- A beam across the bottom of a robot's body. It joins two corner posts and carries half the deck.
- Quantity: 120 a year.
- Datum: midway between the deck's screws, level with the posts' feet; x toward the posts, y along the beam, z up.
- Deck on top, held by eight vertical M3 screws, with lock nuts under the beam, at x ±22, y ±127 and ±151. Each clamps with 1.8 kN.
- Posts stand against the beam at x = 30.2. Four M3 studs come through them at z 10, y ±135.7 and ±155.7, also at 1.8 kN. Nobody can reach behind these points once the deck is on.
- Load: 59 N down at mid-length, knocks included.
- Room: y ±160, x from −32, z up to 25. The side walls' inner faces are at y ±160, but the walls only start at z 20. Beyond x −32 a cable comes down through a grommet in the deck, at y ±106.
- Dry, indoors.

Bending hardly matters here: 59 N over the 291 mm between the posts' centres gives about 3 MPa in a 60.3 x 19.05 mm tube with 1.4 mm walls. The clamp forces matter, because 1.8 kN would push thin walls together.

I saw the beam from 6063-T6 tube, 320 mm long, and drill it in a jig. The upper wall is opened to 5.1 mm at each deck screw, so a crush sleeve drops in and stands on the lower wall, which has only a 3.4 mm hole. The screw then squeezes the sleeve, not the tube.

The studs need threads in a wall that can't be reached from behind. Four 5 mm holes with 6 mm countersinks take blind rivet nuts that sit flush, so the posts bear on the flat wall. The outer countersinks leave only 1.3 mm to the tube's end, which is why these holes need the jig.

The model, in FreeCAD:

```python
"""Cross tube. Lies along Y on z = 0; its +X wall takes the rivet nuts for the posts."""

import FreeCAD as App
import Part
from FreeCAD import Vector

M3_CLEAR = 3.4
BODY_X = 150
BODY_Y = 160
PLATE_T = 5
TUBE_WALL = 1.4
POST_L = 41.275
POST_W = 28.575
POST_X, POST_Y = BODY_X - PLATE_T - POST_L / 2, BODY_Y - POST_W / 2
POST_END_PITCH, POST_END_ROW = 20, 10             # the studs through each post: pitch, and height above its foot
RIVET_NUT = (5, 6.2, 6)                           # in the cross tube for each stud: body, length, countersunk head
CROSS_W, CROSS_H = 60.325, 19.05                  # 60 x 20 tube in the nearest inch stock
CROSS_X = POST_X - POST_L / 2 - CROSS_W / 2
FRAME_BOLT_PITCH, FRAME_BOLT_Y = 44, (127, 151)
SLEEVE_HOLE = 5.1
FRAME_BOLTS = [(e * CROSS_X + d * FRAME_BOLT_PITCH / 2, s * y) for e in (-1, 1) for d in (-1, 1) for s in (-1, 1) for y in FRAME_BOLT_Y]


def both_ways(points):
    """The points and their mirror images across x = 0."""
    return sorted({(s * x, y) for x, y in points for s in (-1, 1)})


POST_SCREW_Y = [POST_Y + d * POST_END_PITCH / 2 for d in (-1, 1)]


def tube_section(width, height):
    outer = Part.makePlane(width, height, Vector(-width / 2, 0, height / 2), Vector(0, -1, 0)) if False else None
    return outer


def box_tube(width, height, length):
    outer = Part.makeBox(width, length, height, Vector(-width / 2, -length / 2, 0))
    inner = Part.makeBox(width - 2 * TUBE_WALL, length, height - 2 * TUBE_WALL,
                         Vector(-width / 2 + TUBE_WALL, -length / 2, TUBE_WALL))
    return outer.cut(inner)


CROSS_BOLT_HOLES = [(x - CROSS_X, y) for x, y in FRAME_BOLTS if x > 0]
CROSS_NUT_HOLES = both_ways([(y, POST_END_ROW) for y in POST_SCREW_Y])

tube = box_tube(CROSS_W, CROSS_H, 2 * BODY_Y)

down = Vector(0, 0, -1)
for x, y in CROSS_BOLT_HOLES:
    top = Vector(x, y, CROSS_H)
    tube = tube.cut(Part.makeCylinder(SLEEVE_HOLE / 2, 2 * TUBE_WALL, top, down))
    tube = tube.cut(Part.makeCylinder(M3_CLEAR / 2, CROSS_H, top, down))

inward = Vector(-1, 0, 0)
for y, z in CROSS_NUT_HOLES:
    face = Vector(CROSS_W / 2, y, z)
    tube = tube.cut(Part.makeCylinder(RIVET_NUT[0] / 2, 2 * TUBE_WALL, face, inward))
    tube = tube.cut(Part.makeCone(RIVET_NUT[2] / 2, 0, RIVET_NUT[2] / 2, face, inward))

result = tube
Part.show(result)
```
